Operators set up the machine at a touch screen that stands above its control cabinet. Design the box behind the screen. It fixes to a 5 mm plate, 250 wide, that leans back 16° and ends 125 above its bend.

- The screen sits in a lid whose 22 mm flange laps outside the box. The lid's face stands 4 in front of the box's rim, on a foam seal. The panel is 152 × 116 and reaches 34 behind the lid's face.
- The cabinet's door below stands 104 out from the plate's upright part; the screen's middle must not lie behind it.
- One M20 cable gland in one side, one 12 mm push button in the other.
- The plate stands free and shakes as the machine rolls: keep the box under 1 kg.
- Lid removable from outside; rain and hose.
- Quantity: 60 a year.

Weight at the top of a shaking plate settles the material. In 2 mm 5052 the box weighs 0.60 kg; in steel it would be 1.8. It is laser cut, folded into a tray and powder coated. Folding leaves the four corner seams open by 0.2 mm, with a small hole where each meets the back, and a hose would drive water in through them. So after coating, the seams and these holes are filled with polyurethane sealant from end to end, before anything electric goes in. It is wiped flush outside, so that the lid's flange still slips over the corners and the back lies flat on the plate.

The face is 180 × 160, enough for the panel with a margin round it. The walls are 130 deep. Because the plate leans back, that depth is what brings the screen's middle out level with the cabinet's door. It also leaves room behind the panel for the gland's nut and the cable's bend.

The box is centred 86 mm above the bend, so the plate ends 39 above its centre. The four fixing holes are therefore not symmetrical: 55 below the centre and 25 above, 130 apart.

Clinch nuts in the side walls, two a side, take M4 screws through the lid's flange, so the lid comes off without reaching inside. The gland hole is 20.5 mm and the button's 12.2.

The part in FreeCAD (millimetres):

```python
"""Console. The origin is the middle of its back, 86 above the plate's bend; y runs up the plate and z straight out of it."""

import FreeCAD as App
import Part
from FreeCAD import Vector

SIDES = (1, -1)
CLEAR = {3: 3.4, 4: 4.5, 5: 5.5, 6: 6.6, 8: 9, 10: 11, 12: 13.5}  # ISO 273 medium
CLINCH = {4: (5.4, 7.9, 2), 5: (6.4, 8.7, 2), 6: (8.7, 11, 4)}  # self-clinching nuts: hole, body, height
BOX_T = 2
LID_SCREW = 15
GLAND_HOLE = 20.5
CONSOLE = (180, 160, 130)
CONSOLE_SCREWS = [(x, y) for x in (-65, 65) for y in (-55, 25)]
SIDE_BUTTON = (45, 95)
BUTTON_HOLE = 12.2
X, Y, Z = Vector(1, 0, 0), Vector(0, 1, 0), Vector(0, 0, 1)


def holes(places, d, depth):
    """Holes that go down from each place, a point and the way up from it."""
    return [Part.makeCylinder(d / 2, depth, point, up * -1) for point, up in places]


def tray(length, width, depth, t, seam=0.3):
    """A base on z = 0 with walls folded up at -y, +x, +y and -x. The walls' corners are open seams."""
    setback = 2 * t  # the bends' outside radius; the inside radius is t
    base = Part.makeBox(length - 2 * setback, width - 2 * setback, t, Vector(setback - length / 2, setback - width / 2, 0))
    parts = []
    for angle, reach, side in ((-90, width / 2, length / 2), (0, length / 2, width / 2), (90, width / 2, length / 2), (180, length / 2, width / 2)):
        # Each wall and its bend are drawn at +x, then turned to their side
        end = side - t - seam / 2
        wall = Part.makeBox(t, 2 * end, depth - setback, Vector(reach - t, -end, setback))
        x, y = reach - setback, side - setback
        edge = Part.makePolygon([Vector(x, -y, 0), Vector(x, y, 0), Vector(x, y, t), Vector(x, -y, t), Vector(x, -y, 0)])
        bend = Part.Face(edge).revolve(Vector(x, 0, setback), Y * -1, 90)
        parts += [shape.rotated(Vector(0, 0, 0), Z, angle) for shape in (bend, wall)]
    return base.fuse(parts).removeSplitter()


CONSOLE_GLAND_SEAT = (Vector(CONSOLE[0] / 2, -50, 85), X)
SIDE_BUTTON_SEAT = (Vector(-CONSOLE[0] / 2, *SIDE_BUTTON), X * -1)


def lid_screws(box):
    """Two screws in each side wall."""
    return [(Vector(s * box[0] / 2, y * (box[1] / 2 - 25), box[2] + 2 * BOX_T - LID_SCREW), X * s) for s in SIDES for y in SIDES]


# The corner seams, and the holes where they meet the back, are filled with polyurethane sealant after coating; it isn't drawn
box = tray(*CONSOLE, BOX_T)
box = box.cut(
    holes(lid_screws(CONSOLE), CLINCH[4][0], BOX_T)
    + holes([CONSOLE_GLAND_SEAT], GLAND_HOLE, BOX_T)
    + holes([SIDE_BUTTON_SEAT], BUTTON_HOLE, BOX_T)
    + holes([(Vector(x, y, BOX_T), Z) for x, y in CONSOLE_SCREWS], CLEAR[5], BOX_T)
)

result = box
Part.show(result)
```
